- The visible top of a slide-in battery, flush with a toy quadcopter's deck. A thumb pushes it rearward with up to 12 N, then a fingernail lifts the pack out.
- Origin: plane of the tray's rim, front edge, centre line; y rearward, z up, mm.
- Tray: 23 × 75.25 outside, corners R1.25, walls 1.0. A step in the inner half of the rim, 0.5 deep, runs along the front and sides to y 72.25. Glued joint.
- Deck: surface at z 1.2, opening 23.5 wide, with a chequer of 4.7 squares at 4.8 pitch, 0.15 deep; every other square is sunk, one of them centred on the centre line at y 37.85. A finger recess lies behind the pack. Nothing may stand more than 2 above the deck.
- Below: cells up to z −0.8, which may swell to the rim plane; a socket 10 × 4, top at z −2.9, y 1.25 to 5.25, must not lift.
- Quantity: 50,000 yearly.

Flush with the deck, the lid can be 1.2 mm thick, and it carries the deck's chequer across. Moulded ABS takes that relief and glues to the tray.

The thumb needs something to push against. Four ribs stand 0.3 mm above the deck, and behind them the rear edge swells into a lip 1.4 mm high. The lip is cored from below, to keep its walls even. With only its middle 11 mm cored, its flanks would be solid, up to 2.5 mm thick, and would sink in the visible face; so the hollow follows them outward, to a width of about 16 mm at the rear. It leaves 1.2 mm above and behind it, and 1.0 mm toward the fingernail's groove. Under its rear edge a groove 9 mm wide, 1.2 mm high and 0.8 mm deep takes the fingernail from the recess.

A low spigot drops into the tray's step with 0.05 mm left for glue. It stays within the thickness of the tray's wall, so it doesn't touch a swollen cell. One rib, 9 mm wide, reaches 2.9 mm down on to the socket and holds it as the pack is pushed on to its contacts. The rib is 0.7 mm thick at its root, about 0.6 of the lid's thickness; at 1.3 mm, more than the lid itself, it would leave a sink mark on the visible top. The mould parts in the plane of the tray's rim.

The part in build123d (millimetres):

```python
"""Battery lid, drawn in its place in the drone: the brief's origin lies at y -40.25, z 18.8."""

from build123d import *

width = 132
length = 110
height = 20
wall, rim_wall, draft, rib_draft = 1.0, 1.2, 1, 0.75
tile_pitch, tile, tile_depth = 4.8, 4.7, 0.15
bay_width = 23.5
bay_front = -40.5
bay_corner = 1.5
bay_floor, pack_play, pack_lift = 7.9, 0.25, 0.1
pack_width = bay_width - 2 * pack_play
pack_front = bay_front + pack_play
pack_rear = 35
pack_length, pack_y = pack_rear - pack_front, (pack_rear + pack_front) / 2
tray_z = bay_floor + pack_lift
tray_top, tray_floor = height - rim_wall, 0.9
spigot_depth, spigot_end, glue_gap = 0.5, pack_rear - 3, 0.05
thumb_from, thumb_rise, thumb_flat, thumb_run = 28, 1.4, 4.5, 10
nail_depth, nail_height = 0.8, 1.2
grip_ribs = [(14.3, 10), (16.0, 9.4), (17.7, 8.8), (19.4, 8.2)]  # y, length
lock_frames, lock_rib = [(24.6, 4.8, 3.0), (27.0, 3.2, 2.8)], 0.5  # a padlock sign behind the ribs, drawn as two open frames: y, width, length
grip_rib_width, grip_rib_height = 0.8, 0.3
floor_z = tray_z + tray_floor
pack_board_size, pack_board_y, pack_board_z = (20, 11.4, 1.0), -33.3, floor_z + 1
pack_board_top = pack_board_z + pack_board_size[2]
socket_size = (10, 4, 5)
socket_rib = 0.62  # at its tip; the draft brings it to 0.7 at its root, thin enough not to sink the lid's top
socket_y = pack_board_y - pack_board_size[1] / 2 + socket_size[1] / 2


def chequer(area):
    """The sunk squares of the chequer that lie within an area."""
    columns, rows = int(width / 2 / tile_pitch), int(length / 2 / tile_pitch)
    with BuildSketch() as squares:
        with Locations([(i * tile_pitch, (j + 0.5) * tile_pitch) for i in range(-columns, columns + 1) for j in range(-rows, rows) if (i + j) % 2]):
            Rectangle(tile, tile)
        add(area, mode=Mode.INTERSECT)
    return [Pos(0, 0, height - tile_depth) * f for f in squares.faces() if f.area > 1]


def block(size, at, z0, z1, taper=rib_draft, round_to=0):
    """A rib or pocket that has its size at z0 and narrows toward z1."""
    with BuildPart() as piece:
        with BuildSketch(Plane.XY.offset(z0)):
            with Locations(at):
                RectangleRounded(*size, round_to) if round_to else Rectangle(*size)
        extrude(amount=z1 - z0, taper=taper)
    return piece.part


def tray_block(inset, floor):
    return block((pack_width - 2 * inset, pack_length - 2 * inset), (0, pack_y), tray_top, tray_z + floor, draft, max(bay_corner - pack_play - inset, 0.4))


def step_joint(gap):
    """The inner half of the tray's rim along the sides and the front, less a gap for glue"""
    inset = wall / 2 + gap
    with BuildPart() as step:
        add(block((pack_width - 2 * inset, spigot_end - gap - pack_front - inset), (0, (spigot_end - gap + pack_front + inset) / 2), tray_top, tray_top - spigot_depth + gap, draft, 0.5))
    return step.part


def thumb_lip(drop):
    """The swelling at the lid's rear edge, lowered by drop."""
    base, bend = height - drop - 0.3, (thumb_flat + thumb_run) / 2
    top = height - drop + thumb_rise
    with BuildPart() as lip:
        for y, share in ((thumb_from, 0.05), ((thumb_from + pack_rear) / 2, 0.42), (pack_rear, 1)):
            z = base + share * (top - base)
            with BuildSketch(Plane.XZ.offset(-y)):
                with BuildLine():
                    Bezier((thumb_run, base), (bend, base), (bend, z), (thumb_flat, z))
                    Line((thumb_flat, z), (-thumb_flat, z))
                    Bezier((-thumb_flat, z), (-bend, z), (-bend, base), (-thumb_run, base))
                    Polyline((-thumb_run, base), (-thumb_run, base - 0.4), (thumb_run, base - 0.4), (thumb_run, base))
                make_face()
        loft()
    return lip.part


def thumb_hollow():
    """Cores the thumb lip from below, flanks and all, less a wall at the rear and round the nail groove"""
    end = pack_rear - rim_wall
    with BuildPart() as hollow:
        add(thumb_lip(rim_wall))
        add(block((2 * thumb_run, end - thumb_from), (0, (end + thumb_from) / 2), tray_top, height, draft), mode=Mode.INTERSECT)
        add(block((2 * (thumb_flat + wall), 2 * (nail_depth + wall)), (0, pack_rear), tray_top, height, -draft), mode=Mode.SUBTRACT)
    return hollow.part


def nail_groove():
    """Under the thumb lip, for lifting the battery"""
    return block((2 * thumb_flat, 2 * nail_depth), (0, pack_rear), tray_top, tray_top + nail_height, draft)


with BuildPart() as lid:
    with BuildSketch(Plane.XY.offset(tray_top)):
        with Locations((0, pack_y)):
            RectangleRounded(pack_width, pack_length, bay_corner - pack_play)
    extrude(amount=height - tray_top)
    fillet(lid.edges().group_by(Axis.Z)[-1], 0.3)
    add(thumb_lip(0))
    with BuildSketch(mode=Mode.PRIVATE) as field:
        with Locations((0, pack_y)):
            Rectangle(pack_width + 1, pack_length + 1)
    with BuildPart(mode=Mode.SUBTRACT):
        extrude(chequer(field.sketch), amount=2 * thumb_rise, dir=(0, 0, 1))
        add(thumb_lip(tile_depth), mode=Mode.SUBTRACT)
    for y, across in grip_ribs:
        add(block((across, grip_rib_width), (0, y), height - tile_depth, height + grip_rib_height, 15, 0.3))
    with BuildSketch(Plane.XY.offset(height - tile_depth)):
        for inset, mode in ((0, Mode.ADD), (2 * lock_rib, Mode.SUBTRACT)):
            for y, across, along in lock_frames:
                with Locations((0, y)):
                    RectangleRounded(across - inset, along - inset, 0.5 - inset / 3, mode=mode)
    extrude(amount=tile_depth + grip_rib_height - 0.1)
    # The spigot lies within the tray's wall, clear of the cells; a rib holds the socket down
    with BuildPart():
        add(step_joint(glue_gap))
        add(tray_block(wall, tray_floor), mode=Mode.SUBTRACT)
    add(block((socket_size[0] - 1, socket_rib), (0, socket_y + 1.3), pack_board_top + socket_size[2], tray_top, -rib_draft))
    add([thumb_hollow(), nail_groove()], mode=Mode.SUBTRACT)

result = lid.part
```
